The wheels of a small cat toy pull off by hand for cleaning. This hub stays on the axle and carries the wheel. Measure from the outer face of the axle's bearing boss, outward.

- Axle: knurled end, 2.7 mm across, ending at 4.7 mm. The hub must hold on it by itself and keep at least 0.1 mm from the boss.
- Wheel: ABS socket, hexagonal, 6.04 mm across flats, starting at 0.3 mm. Two opposite spring fingers, 2 mm wide, have barbs that reach in to 2.5 mm from the axis. Their catching faces are at 1.2 mm and slope by 20°.
- A soft buffer in the wheel rests on the hub's end at 5.8 mm.
- The body's 11.8 mm hole must pass over the hub.
- Torque: 17 mN m with a stalled motor.
- Release: a straight pull of about 15 N, many times over.
- Needed: 120,000 a year.

Repeated snapping needs a slippery, tough material, so the hub is acetal, injection moulded and parted at half its length.

It is a hexagon of 6 mm across flats, which gives the socket 0.04 mm of play and carries the torque on its corners. Each of the six flats has a pocket 2.2 mm wide and 0.6 mm deep, so the wheel clicks home in any of six positions. The pocket's end slopes by 20° to match the barb; that lets a firm pull release it. The 15 N is to be tested. The corners run the full length between the pockets and keep the wheel square.

The bore is 2.66 mm, 0.04 mm under the knurled axle, and blind: the axle's end stops the hub 0.15 mm short of the boss. Under the pockets 1.07 mm of wall remains. A 0.3 mm chamfer at the outer end leads the socket on.

The part in FreeCAD (millimetres):

```python
"""Snap hub. Z points outward; the outer face of the axle's bearing boss, from which the brief measures, is at z = 14.8."""

import math
import FreeCAD as App
import Part
from FreeCAD import Vector

GEAR_FLOAT = 0.15
SLIP_PLAY = 0.1
LEAD_IN = 0.3
PRESS = 0.04
AXLE_BOSS_Z = 14.8
AXLE_END_D = 2.7
AXLE_Z, HUB_Z = (6.6, 19.5), (AXLE_BOSS_Z + GEAR_FLOAT, 20.6)  # the hub is pressed home on the axle's end, which leaves 0.15 between hub and boss
HUB_FLATS, CATCH_Z, CATCH_ANGLE = 6, 16, 20
FINGER_WIDTH = 2
BARB = 0.5


def tan(angle):
    return math.tan(math.radians(angle))


def bore(d, mouth, floor, lead=LEAD_IN):
    """A hole with a lead-in at its mouth."""
    cone = Part.makeCone(d / 2 + lead * tan(30), d / 2, lead, Vector(0, 0, mouth))
    cylinder = Part.makeCylinder(d / 2, floor - mouth - lead, Vector(0, 0, mouth + lead))
    return cone.fuse(cylinder)


flat = HUB_FLATS / 2
floor, depth = flat - BARB - SLIP_PLAY, BARB + 2 * SLIP_PLAY

corner = flat / math.cos(math.radians(30))
points = [Vector(corner * math.cos(math.radians(60 * i)), corner * math.sin(math.radians(60 * i)), HUB_Z[0]) for i in range(6)]
hub = Part.Face(Part.makePolygon(points + points[:1])).extrude(Vector(0, 0, HUB_Z[1] - HUB_Z[0]))
hub = hub.makeChamfer(LEAD_IN, [e for e in hub.Edges if e.CenterOfMass.z > HUB_Z[1] - 0.01])

# a pocket in each flat for the barbs; the corners run through, and keep the wheel square
half_width = FINGER_WIDTH / 2 + SLIP_PLAY
points = [
    Vector(-half_width, floor, HUB_Z[0]),
    Vector(-half_width, floor + depth, HUB_Z[0]),
    Vector(-half_width, floor + depth, CATCH_Z + depth * tan(CATCH_ANGLE)),
    Vector(-half_width, floor, CATCH_Z),
]
pocket = Part.Face(Part.makePolygon(points + points[:1])).extrude(Vector(2 * half_width, 0, 0))
for i in range(6):
    hub = hub.cut(pocket.rotated(Vector(0, 0, 0), Vector(0, 0, 1), 60 * i))

hub = hub.cut(bore(AXLE_END_D - PRESS, HUB_Z[0], AXLE_Z[1]))

result = hub.removeSplitter()
Part.show(result)
```
